Base that carries the turning drive of a robot's arm on its deck. Datum: the turning axis at the deck's top face; x forward.

- Drive: a reducer hangs below its seat. Its case is 114 mm in diameter, with an 88 mm pilot and eight M5 threads on a 102 mm circle. Its output face stands 8 mm above the case's shoulder and must end 2 mm above this part.
- A turntable's underside sweeps 31 mm above the deck.
- Deck: 5 mm sheet with a 118 mm opening. Beams below it have M6 threads at (-65, ±61) and (126, ±61). Two more M6 screws come up through the deck at (45, ±61).
- Load: 290 Nm of overturning from the stretched arm, in any direction.
- Rain; the joint to the reducer must seal.
- 40 a year.

The heights settle the section. The table's underside at 31 mm, less 2 mm of gap, gives 29 mm overall. The output's 8 mm less the same gap gives a 6 mm top plate, which still leaves metal under countersunk M5 heads.

I mill it from 6061 plate, 212 × 144 mm, hollowed from below. A casting would need a pattern for 40 pieces a year. The 88 mm pilot is bored together with the reducer's seating face, so the axis stands square. The case hangs in a 116 mm bore.

Overturned sideways, the bolts work across 122 mm: 290 / 0.122 / 2 = 1.2 kN each, little for an M6. Their heads sit in 9 mm deep counterbores, 3 mm below the top, because the turntable passes 2 mm above it. In front of the bore a pocket saves mass, with a 4 mm roof. It goes round the front bolts, so they clamp solid metal.

The model, in CadQuery:

```python
"""Plinth, modelled upside down: the origin is on the turning axis at the top face, 29 mm above the deck; x forward, z down."""

import cadquery as cq


def both_sides(half):
    return half + [(x, -y) for x, y in half[::-1]]


LEAD_IN = 0.5
CLEAR = {5: 5.5, 6: 6.6}
DECK_Z = 215
PLINTH_Z = 244
BEAM_X, PLINTH_SCREW_Y, PLINTH_HEAD_ROOM = [-65, 126], 61, 9  # from the turret's axis
PLINTH_BOLTS, PLINTH_SCREWS = both_sides([(x, PLINTH_SCREW_Y) for x in BEAM_X]), both_sides([(45, PLINTH_SCREW_Y)])
CASE, PILOT, CASE_M, CASE_COUNT = 114, 88, 5, 8
LINK_FLOOR = 6

depth = PLINTH_Z - DECK_Z

# Block with rounded corners
plinth = (
    cq.Workplane("XY")
    .box(138 + 74, 2 * 72, depth, centered=(True, True, False))
    .translate(((138 - 74) / 2, 0, 0))
    .edges("|Z").fillet(8)
    .faces("<Z").edges().chamfer(2)
)

# Reducer bore and its seat, with a lead-in
plinth = (
    plinth.faces(">Z").workplane(origin=(0, 0, 0))
    .cboreHole(PILOT, CASE + 2, depth - LINK_FLOOR)
    .edges(cq.selectors.BoxSelector(
        (-PILOT / 2 - 1, -PILOT / 2 - 1, LINK_FLOOR - 0.1),
        (PILOT / 2 + 1, PILOT / 2 + 1, LINK_FLOOR + 0.1),
        boundingbox=True,
    ))
    .chamfer(LEAD_IN)
)

# Pocket in front of the reducer
pocket = (
    cq.Workplane("XY", origin=(0, 0, 4))
    .polyline(both_sides([(64, 22), (53, 40), (53, 66), (116, 66), (116, 52), (130, 44)]))
    .close()
    .extrude(depth - 4)
    .edges("|Z").fillet(8.5)
)
plinth = plinth.cut(pocket)

# Holes for ISO 10642 screws into the reducer's case
plinth = (
    plinth.faces("<Z").workplane(origin=(0, 0, 0))
    .polarArray((CASE + PILOT) / 4 + 0.5, 180 / CASE_COUNT, 360, CASE_COUNT)
    .cskHole(CLEAR[CASE_M], 2.24 * CASE_M, 90)
)

# Plinth bolts and screws
plinth = (
    plinth.faces("<Z").workplane(origin=(0, 0, 0))
    .pushPoints(PLINTH_BOLTS)
    .cboreHole(CLEAR[6], 11, PLINTH_HEAD_ROOM)
    .faces(">Z").workplane(origin=(0, 0, 0))
    .pushPoints(PLINTH_SCREWS)
    .circle(6 / 2)
    .cutBlind(-18)
)

result = plinth
```
